Behind the suction mouth of a robot vacuum cleaner a rubber scraper drags along the floor, and this part holds its flange up against the belly. The flange's underside is 8.5 mm above the floor; it is 12.5 mm deep from front to rear, its front edge is straight for 86 mm, and both ends sweep forward by 35° for another 9 mm, with a 1.8 mm thick blade hanging from that front edge. Three 2.6 mm screws come up through it on a line 7.5 mm behind the front edge, one in the middle and one 34 mm to each side, and their heads must stay at least 5 mm above the floor. Grit and damp reach it; 50,000 a year.

Between screws 34 mm apart, rubber alone would sag and let dirt under it. A plate with the flange's own outline, swept ends included, presses it along its whole length.

Height is short. The pan heads take 2.2 mm, so a 0.8 mm sheet leaves them 8.5 - 0.8 - 2.2 = 5.5 mm above the floor. A moulded plate of 2 mm would bring them down to 4.3 mm.

The sheet is stainless 304, since damp and grit would soon strip a coating. Its front edge lies 2.3 mm behind the blade's front, so the 1.8 mm blade can bend back a little before it meets metal. The part is flat, so one press stroke pierces the three 2.9 mm holes and blanks the outline. The burr faces the rubber, away from fingers.

CAD program (CadQuery, mm):

```python
"""Scraper clamp.

The rear is +y, and the flange's front edge lies at y = 7.5. The plate's underside is on z = 0, 7.7 above the floor, and its upper face meets the rubber.
"""

import math
import cadquery as cq

CLEAR_D = 2.9
MOUTH_W = 76
SCRAPER_Y = 7.5
SCRAPER_W = 12.5
CLAMP_T = 0.8
SCRAPER_SCREWS = [(-34, 15), (0, 15), (34, 15)]


def tan(degrees):
    return math.tan(math.radians(degrees))


def polar(r, degrees):
    return r * math.cos(math.radians(degrees)), r * math.sin(math.radians(degrees))


def scraper_plan(front, rear):
    """A strip behind the mouth with its ends swept forward, between two distances from the blade's front."""
    x, wing, sweep = MOUTH_W / 2 + 5, 9, 35
    along, forward = polar(wing, sweep)

    def edge(d):
        back, out = polar(d, sweep)
        return [
            (x + d * tan(sweep / 2), SCRAPER_Y + d),
            (x + along + out, SCRAPER_Y - forward + back),
        ]

    half = edge(front) + edge(rear)[::-1]
    return half + [(-a, b) for a, b in reversed(half)]


clamp = (
    cq.Workplane("XY")
    .polyline(scraper_plan(2.3, SCRAPER_W))
    .close()
    .extrude(CLAMP_T)
    .edges("|Z")
    .fillet(0.6)
    .faces(">Z")
    .workplane(origin=(0, 0, 0))
    .pushPoints(SCRAPER_SCREWS)
    .hole(CLEAR_D)
)

result = clamp
```
